In the nose of a 40 g drone, a 40 kHz transducer and a microphone work behind this part. It must let their sound through and keep fingers and insects off.
- It sits in a flat recess 1 mm deep with a 1 mm ledge round the mouth.
- The recess is a smooth symmetrical shield. From its datum, half the outline runs through 0/9.1, 5.7/7.8, 8.5/4.1, 7.9/-1.5, 5.3/-7.1 and 0/-10.4 mm.
- A soft foam ring, 11 mm outside and 7.6 mm inside, presses on the back at 0/-0.5.
- It should not stand out of the face.
- Guard rings ahead of the nose take any collision.
- 200 pieces a year, used in dew and sun.

Sound wants open area and the foam wants a firm back, and a honeycomb gives both with little material. Its cells are 1.15 mm across the flats at 1.75 mm pitch, which opens (1.15 / 1.75)² = 43 % of the comb. The cells are far smaller than the 8.6 mm wavelength, and too small for a finger or a mosquito.

That leaves webs of 0.6 mm. Resin printing draws them cleanly, and the piece lies flat on the plate, so it needs no supports. How the resin ages in the sun is to be tested.

It is 1 mm thick, level with the face. The outline is 0.3 mm smaller than the recess all round, for glue and for the recess's own tolerance. Cells are left out wherever their middle would come within about 1.1 mm of the edge, so a closed rim remains to be glued to the ledge.

The model, in build123d:

```python
"""Grille."""

from math import sqrt
from build123d import *

GRILLE_OUTLINE = [(0, 8.8), (5.5, 7.6), (8.2, 4), (7.6, -1.4), (5.1, -6.9), (0, -10.1)]  # the half at positive x; the other mirrors it
GRILLE_T = 1
COMB_PITCH, COMB_WEB = 1.75, 0.6


def grille_outline(grow=0.0):
    """The shield shape of the honeycomb face."""
    half = [Vector(p) + Vector(p).normalized() * grow for p in GRILLE_OUTLINE]
    with BuildSketch() as shield:
        with BuildLine():
            Spline(*half[::-1], *[Vector(-p.X, p.Y) for p in half[1:-1]], periodic=True)
        make_face()
    return shield.sketch


field = grille_outline(-1.1).face()
columns = [(i * COMB_PITCH * sqrt(3) / 2, (j + i % 2 / 2) * COMB_PITCH + 0.3) for i in range(-5, 6) for j in range(-6, 6)]
with BuildPart() as grille:
    with BuildSketch():
        add(grille_outline())
        with Locations(*[cell for cell in columns if field.is_inside(cell)]):
            RegularPolygon((COMB_PITCH - COMB_WEB) / 2, 6, major_radius=False, mode=Mode.SUBTRACT)
    extrude(amount=GRILLE_T)

result = grille.part
```
